Inside a robot's base, a cable trunk 19 mm across must be held still where its twisting length begins. We need the piece that holds it, 600 a year.

Datum: the robot's turning axis on the cast floor, x forward, y left. The floor offers two M4 threads at (-108, 22) and (-108, -22). The trunk passes (-85, 48), 52 mm above the floor, running forward, and is held there with a cable tie. Allow a side pull of 20 N.

A servo motor stands behind, its axis at (-149, 0). It is Ø64 down to the floor and 80 mm square, with corners cut by 13.6, from 18 mm up. It shifts by 2 mm when its belt is tensioned. With the motor out, the screws must be reachable from above, through an opening that ends at x -103. The place is dry and indoors.

A flat foot and an upright tongue do the job, so the post is one piece of 2.28 mm steel, laser cut, bent once and zinc plated.

The foot is 61 by 35 mm. Both screw holes lie along its rear edge, where the opening above leaves them free for a key. That edge is 2.8 mm clear of the motor's Ø64 end, and still 0.8 mm with the motor shifted fully forward.

The tongue is 28 mm wide at its root and narrows to 10 near the top. There an arm reaches 24 mm forward, alongside the trunk, so that the tie closes round both. A head 14 mm wide at the arm's end keeps the tie from slipping off.

The root sets the width. A pull of 20 N at 50 mm bends it with 20 × 50 / (28 × 2.28² / 6) = 41 MPa, far below the steel's yield.

CAD program (CadQuery, mm):

```python
"""Cable post, drawn upside down: x runs left, y forward and z down.

The origin lies at (-98, 33) from the robot's turning axis, on the foot's upper face, 2.28 above the floor.
"""

import math
import cadquery as cq

THIN_PLATE = 2.28
CLEAR = {3: 3.4, 4: 4.5, 5: 5.5, 6: 6.6, 8: 9}
TONGUE = 10
TIE_FOOT = (20, 38)
TIE_BEND = 2.2
POST_LENGTH = 55
POST_ARM = 24
POST_ROOT = 28
POST_HOLES = [(-11, -10), (-55, -10)]  # under the opening: with the servo motor out, the post unscrews and the trunk stays tied to it


def polar(r, angle, centre=(0, 0)):
    return centre[0] + r * math.cos(math.radians(angle)), centre[1] + r * math.sin(math.radians(angle))


def cable_post_blank():
    x, y = POST_HOLES[1]
    x0, y0, y1 = x - 6, y - 6, TIE_FOOT[1] / 2
    return (
        cq.Workplane("XY")
        .moveTo(x0 / 2, (y0 + y1) / 2)
        .rect(-x0, y1 - y0)
        .extrude(THIN_PLATE)
        .edges("|Z")
        .fillet(2)
        .faces(">Z")
        .workplane(origin=(0, 0, 0))
        .pushPoints(POST_HOLES)
        .hole(CLEAR[4])
    )


thick = THIN_PLATE
half = POST_ROOT / 2

# bent down where the blank ends
centre = (0, -TIE_BEND)
inner, outer = TIE_BEND, TIE_BEND + thick
bend = (
    cq.Workplane("XZ")
    .moveTo(*polar(inner, 0, centre))
    .lineTo(*polar(outer, 0, centre))
    .threePointArc(polar(outer, 45, centre), polar(outer, 90, centre))
    .lineTo(*polar(inner, 90, centre))
    .threePointArc(polar(inner, 45, centre), polar(inner, 0, centre))
    .close()
    .extrude(half, both=True)
)

# local x runs down the tongue, local y along the arm
tongue_plane = cq.Plane(origin=(TIE_BEND, 0, 0), xDir=(0, 0, -1), normal=(1, 0, 0))
start, end = TIE_BEND, POST_LENGTH
tongue = (
    cq.Workplane(tongue_plane)
    .polyline(
        [
            (start, -half),
            (end - 22, -half),
            (end - 13, -TONGUE / 2),
            (end, -TONGUE / 2),
            (end, POST_ARM - 2),
            (end - TONGUE, POST_ARM - 2),
            (end - TONGUE, TONGUE / 2),
            (end - 13, TONGUE / 2),
            (end - 22, half),
            (start, half),
        ]
    )
    .close()
    .extrude(thick)
)
head = (
    cq.Workplane(tongue_plane)
    .moveTo(end - TONGUE / 2, POST_ARM - 2)
    .rect(TONGUE + 4, 4)
    .extrude(thick)
    .edges("|X")
    .fillet(1)
)

result = cable_post_blank().union(bend).union(tongue.union(head))
```
